On the right of a welding gun, a water manifold and a hose post need a carrier. It bolts under the gun's cradle and reaches outward.

Datum: x right from the gun's middle, y rearward from the fulcrum. The carrier's top face is the level of the cradle's underside.
- Cradle: underside from x = 72 to 92, with M8 threads at x = 82, y = 145 and 185.
- Transformer: flank at x = 71, beside the cradle.
- Manifold: stands 28 mm above on two spacers at (128, 146) and (156, 146). Its M6 screws come from above and reach 10 mm below the top face.
- Hose fittings: hang from the manifold ahead of y = 132.
- Post: foot 25 × 20, centred at (235, 188), its long side turned 70 degrees from x. Two M6 threads, 7 mm either side of the centre along it, open downward.

A snagged hose may pull the post with 300 N in any direction, up to 100 mm above its foot. 120 a year, in spatter and splashed water.

All neighbours meet one level, so a flat plate does the job: S235, laser cut, with holes drilled and tapped, then painted. It is 12 mm thick, which gives the manifold screws 10 mm of thread.

The front edge runs along y = 132, behind the hose fittings. The arm is 40 mm wide and turns rearward at its end to carry the post's foot. With 300 N in the worst direction, the bending at the first manifold hole is 300 × √(107² + 100²) = 44 N m. On 34 mm of net width that is 54 MPa, well below S235's yield.

At the cradle the plate widens to 66 mm round its two 9 mm holes and starts at x = 72, clear of the transformer. The post's screws pass up through 6.6 mm holes.

CAD program (FreeCAD, mm):

```python
"""Right stay."""

import math
import FreeCAD as App
import Part
from FreeCAD import Vector

CLEARANCE = {3: 3.4, 4: 4.5, 5: 5.5, 6: 6.6, 8: 9, 10: 11}
BRACKET_X = 92
CRADLE_Y = 165
CRADLE_T = 20
CRADLE_PITCH = 40
CRADLE_X = BRACKET_X - CRADLE_T / 2
STAY_T = 12
RIGHT_STAY = [(72, 198), (72, 132), (228, 132, 12), (253, 200, 6), (228, 209, 6), (215, 172, 12), (130, 172, 20), (104, 198, 10)]
POST_SCREW_X = 7
RIGHT_POST_AT = (235, 188)
RIGHT_POST_TURN = 70
MANIFOLD_SCREWS = [(128, 146), (156, 146)]
Z = Vector(0, 0, 1)
SIDES = (1, -1)


def polar(radius, angle):
    return radius * math.cos(math.radians(angle)), radius * math.sin(math.radians(angle))


def outline(corners):
    """A face through corners, anticlockwise: (a, b), or (a, b, radius) where it is rounded."""
    runs = []
    for before, corner, after in zip(corners[-1:] + corners, corners, corners[1:] + corners[:1]):
        here = Vector(*corner[:2])
        into = (here - Vector(*before[:2])).normalize()
        out = (Vector(*after[:2]) - here).normalize()
        radius = corner[2] if corner[2:] else 0
        half = into.getAngle(out) / 2
        reach = radius * math.tan(half)
        middle = here + (out - into).normalize() * (radius / math.cos(half) - radius)
        runs.append((here - into * reach, middle, here + out * reach, radius))
    edges = []
    for (start, middle, end, radius), following in zip(runs, runs[1:] + runs[:1]):
        if radius:
            edges.append(Part.Arc(start, middle, end).toShape())
        edges.append(Part.LineSegment(end, following[0]).toShape())
    return Part.Face(Part.Wire(edges))


def hole(shape, points, way, d, depth):
    """Holes whose mouths lie at points and look along way."""
    return shape.cut([Part.makeCylinder(d / 2, depth, Vector(*p), way * -1) for p in points])


CRADLE_SCREWS = [(s * CRADLE_X, CRADLE_Y + k * CRADLE_PITCH / 2) for s in SIDES for k in SIDES]


def flat_plate(corners, thickness, screws, d):
    plate = outline(corners).extrude(Z * thickness)
    return hole(plate, [(*p, thickness) for p in screws], Z, d, thickness)


RIGHT_POST_SCREWS = [tuple(Vector(*RIGHT_POST_AT) + Vector(*polar(s * POST_SCREW_X, RIGHT_POST_TURN)))[:2] for s in SIDES]

stay = flat_plate(RIGHT_STAY, STAY_T, CRADLE_SCREWS[:2], CLEARANCE[8])
stay = hole(stay, [(*p, STAY_T) for p in MANIFOLD_SCREWS], Z, 6, STAY_T)
stay = hole(stay, [(*p, STAY_T) for p in RIGHT_POST_SCREWS], Z, CLEARANCE[6], STAY_T)

result = stay
Part.show(result)
```
